- Closes the metal housing of a message unit, screens it, and carries two sockets. Cable-tie bases are glued to its outside.
- Datum: centre of the lid, seen from outside, x right, y up, in mm.
- Housing rim: 164 × 242, walls 3 thick. Ten M3 threads at (±78, ±117), (±26, ±117) and (±78, 0), each in an 8 mm round boss that stands into the opening. Where bosses and walls meet, the opening's corners have a radius of 6.5.
- Power and data socket at (30, −52): M10 × 0.75 barrel. Aerial socket at (45, 5): 6.35 mm barrel. Both are held by nuts from inside.
- The tallest equipment ends 4.5 below the rim.
- Screws alone must not have to position it.
- Air must be able to leave the housing.
- Two a year.

Positioning settles the process. A flat sheet would depend on its screws, so I mill the lid from 6061 plate with a lip on the inside. The lip follows the housing's opening, bosses included, with 0.2 mm of play all round, and a 0.5 mm chamfer leads it in. It also closes the straight line through the joint, which helps the screening.

The plate is 2 mm thick and the lip 2 mm high, so even under the lip 2.5 mm would remain above the tallest equipment. The middle of the lip is cleared to 142 × 220 mm. That saves weight and gives the sockets' nuts a flat 2 mm wall to clamp.

The socket holes are 10.2 and 6.5 mm, and the ten screw holes 3.4 mm. A 1.5 mm hole in the centre lets air out. The outside stays flat for the glued bases. Black anodising finishes the outside. It insulates, and the lid screens only where metal touches metal, so the inside is masked and gets a chromate conversion coat instead. The housing's rim needs the same.

The model, in CadQuery:

```python
"""Payload lid. Its outer face is z = 0 and the lip stands up from the other, so x runs to the left as seen from outside."""

from math import atan2, degrees
import cadquery as cq

PLAY = 0.2
BOSS_D = 8
MESSAGE_AT = (0, -55)
MESSAGE_BUS = (30, 3)
BOX_H = 242
PAYLOAD_W = 164
BOX_CORNER = 2
BOX_WALL = 3
BOX_INSIDE_R = 6.5
LID_T, LIP_H, LIP_W, LID_VENT = 2, 2, 3, 1.5
PAYLOAD_BUS, PAYLOAD_SMA = (MESSAGE_AT[0] + MESSAGE_BUS[0], MESSAGE_AT[1] + MESSAGE_BUS[1]), (45, 5)
M8_MOUNT, SMA_THREAD, N_MOUNT, CLOCK_MOUNT = (10, 0.75), (6.35, 0.706), (16, 1), (12, 1)
PANEL = {M8_MOUNT: (10.2, 12, 2), SMA_THREAD: (6.5, 7.9, 1.8), N_MOUNT: (16.2, 19, 2.5), CLOCK_MOUNT: (12.2, 14, 2)}
CLEAR = {2.5: 2.9, 3: 3.4, 4: 4.5, 5: 5.5, 6: 6.6}


def lid_screws(width):
    x, y = (width - BOSS_D) / 2, (BOX_H - BOSS_D) / 2
    return [(x * i / 3, y * j) for i in (-3, -1, 1, 3) for j in (-1, 0, 1) if j or abs(i) == 3]


def box_room(width, play=0):
    """The inside of a unit's housing, which runs round the bosses of the lid's screws."""
    x, y, r = width / 2 - BOX_WALL - play, BOX_H / 2 - BOX_WALL - play, BOSS_D / 2 + play
    # each circle starts on its outer side, so that its seam leaves no vertex in the outline
    bosses = [cq.Location((a, b, 0), (0, 0, 1), degrees(atan2(b, a))) for a, b in lid_screws(width)]
    return (
        cq.Sketch()
        .rect(2 * x, 2 * y)
        .push(bosses)
        .circle(r, mode="s")
        .reset()
        .vertices()
        .fillet(BOX_INSIDE_R - play)
        .reset()
    )


def lid_recess(width):
    """The hollow inside a lid's lip."""
    return width - 2 * (BOSS_D + LIP_W), BOX_H - 2 * (BOSS_D + LIP_W)


PAYLOAD_LID_HOLES = [(*PAYLOAD_BUS, PANEL[M8_MOUNT][0]), (*PAYLOAD_SMA, PANEL[SMA_THREAD][0])]
width = PAYLOAD_W
sockets = PAYLOAD_LID_HOLES

lip = (
    cq.Workplane("XY")
    .placeSketch(box_room(width, PLAY))
    .extrude(LID_T + LIP_H)
    .faces(">Z")
    .edges()
    .chamfer(0.5)
)
plate = (
    cq.Workplane("XY")
    .box(width, BOX_H, LID_T, centered=(True, True, False))
    .edges("|Z")
    .fillet(BOX_CORNER)
)
recess = (
    cq.Workplane("XY", origin=(0, 0, LID_T))
    .box(*lid_recess(width), LIP_H, centered=(True, True, False))
    .edges("|Z")
    .fillet(BOX_INSIDE_R)
)
lid = plate.union(lip).cut(recess)

lid = lid.faces(">Z").workplane(origin=(0, 0, 0))
for x, y, d in sockets:
    lid = lid.pushPoints([(-x, y)]).hole(d)
lid = lid.pushPoints(lid_screws(width)).hole(CLEAR[3])
lid = lid.pushPoints([(0, 0)]).hole(LID_VENT)

result = lid
```
